Design the bearing between the two halves of a monitor arm, where the upper half swivels on the lower one.

- The upper half has an aluminium spigot pointing down, 29.7 mm in diameter at its shoulder and 32 mm long, narrowing by 1° a side.
- The lower half has a cored aluminium socket, 35 mm at its mouth and 31 mm deep, with the same taper. Its rim is about 48 mm across, and the spigot's shoulder is 49 mm.
- An M4 set screw comes through the socket's wall 17 mm below the rim and must reach the spigot.

The joint turns slowly, all the way round, by hand. It carries about 140 N downward and 57 N m of tipping moment. It must not wedge on the taper, and it must not turn in the socket. It is greased once, at assembly. Volume is 60,000 a year.

Weight and moment need separate surfaces. A flange 48 mm across and 1.2 mm thick carries the weight between rim and shoulder. A sleeve 30.8 mm long takes the moment, with 6 x 57,000 / (30 x 30.8²) = 12 MPa at its edges.

Moulded acetal suits this slow, greased sliding. The sleeve is about 2.5 mm thick and follows the 1° taper inside and out, which also lets it leave the mould. Its bore starts at 30 mm, so the spigot has 0.15 mm of play a side and its weight rests on the flange, not on the cone.

A slit down one side lets the sleeve close into a cored socket that varies a little. A 4.8 mm hole, 17 mm from the flange, passes the set screw, which also keeps the bush from turning. The hole costs one slide in the mould.

CAD program (CadQuery, mm):

```python
"""Elbow bush, drawn upside down: z = 0 lies on the socket's rim, and +z points down into the socket."""

from math import radians, tan
import cadquery as cq

COLUMN_R = 24
ELBOW_R = 15
ELBOW_SOCKET = 17.5
TAPER = 1
ELBOW_SPIGOT = 32
ELBOW_RING = 1.2
SET_SCREW_Z = 17


def lean(length, angle):
    return length * tan(radians(angle))


r = ELBOW_R
socket = ELBOW_SOCKET
flange = ELBOW_RING
length = ELBOW_SPIGOT - ELBOW_RING

# Flanged sleeve with a tapered bore, as (radius, z)
bush = (
    cq.Workplane("XZ")
    .polyline([
        (r, -flange),
        (COLUMN_R, -flange),
        (COLUMN_R, 0),
        (socket, 0),
        (socket - lean(length, TAPER), length),
        (r - lean(length + flange, TAPER), length),
    ])
    .close()
    .revolve(360, (0, 0), (0, 1))
)

# Split along the -x side, widening towards +z
split = (
    cq.Workplane("YZ")
    .polyline([(0.8, -flange), (1.3, length + 1), (-1.3, length + 1), (-0.8, -flange)])
    .close()
    .extrude(-COLUMN_R)
)

# Set screw hole through the -y side
set_screw = (
    cq.Workplane("XZ", origin=(0, 0, SET_SCREW_Z))
    .circle(4.8 / 2)
    .extrude(COLUMN_R)
)

result = bush.cut(split).cut(set_screw)
```
